- Holds an inductive sensor at a set distance from a turning steel collar inside a housing that is awkward to reach.
- Sensor: M5 × 0.5 thread over its full 25 mm length, supplied with a thin nut, 7 mm across flats and 2.5 mm thick.
- Its face must stand 15.3 mm beyond the housing's flat seat, through a plain 5.2 mm hole, to leave a 0.7 mm gap at the collar.
- The distance is set on the bench, not in the housing.
- One M3 thread, 8.5 mm deep, lies in the seat 9 mm from the sensor's axis.
- The seat is the floor of a round-ended port, 12 mm wide and 21 mm long, centred between the two holes.
- The load is only the sensor's own weight and a light tug on its lead.
- Yearly need: 1,500.

The distance has to be set before fitting, so the bracket itself carries the sensor's thread. The sensor is screwed through until it stands 15.3 mm proud, locked with its nut, and the set is then slid into the port and held by one M3 screw.

It is a flat piece of 2.5 mm DC01 steel, laser-cut and zinc-plated. That thickness gives five turns of the 0.5 mm pitch. The laser cuts the sensor's hole small, and it is then drilled and tapped M5 × 0.5. The screw's hole is a plain 3.4 mm.

The outline is a round-ended slot, 20 × 11 mm, which follows the port with 0.5 mm to spare all round. The port's sides therefore keep the bracket from turning far while its screw is tightened. With 9 mm between the holes, the nut's corners and a 5.5 mm screw head stay about 2 mm apart.

The part in CadQuery (millimetres):

```python
"""Sensor bracket."""

import cadquery as cq

M3_CLEAR = 3.4
MOUNT_T = 2.5
SENSOR_D = 5
BRACKET_W = 11
BRACKET_PITCH = 9
sensor_hole = SENSOR_D

bracket = (
    cq.Workplane("XY")
    .center(BRACKET_PITCH / 2, 0)
    .slot2D(BRACKET_PITCH + BRACKET_W, BRACKET_W)
    .pushPoints([(-BRACKET_PITCH / 2, 0)])
    .circle(sensor_hole / 2)
    .pushPoints([(BRACKET_PITCH / 2, 0)])
    .circle(M3_CLEAR / 2)
    .extrude(MOUNT_T)
)

result = bracket
```
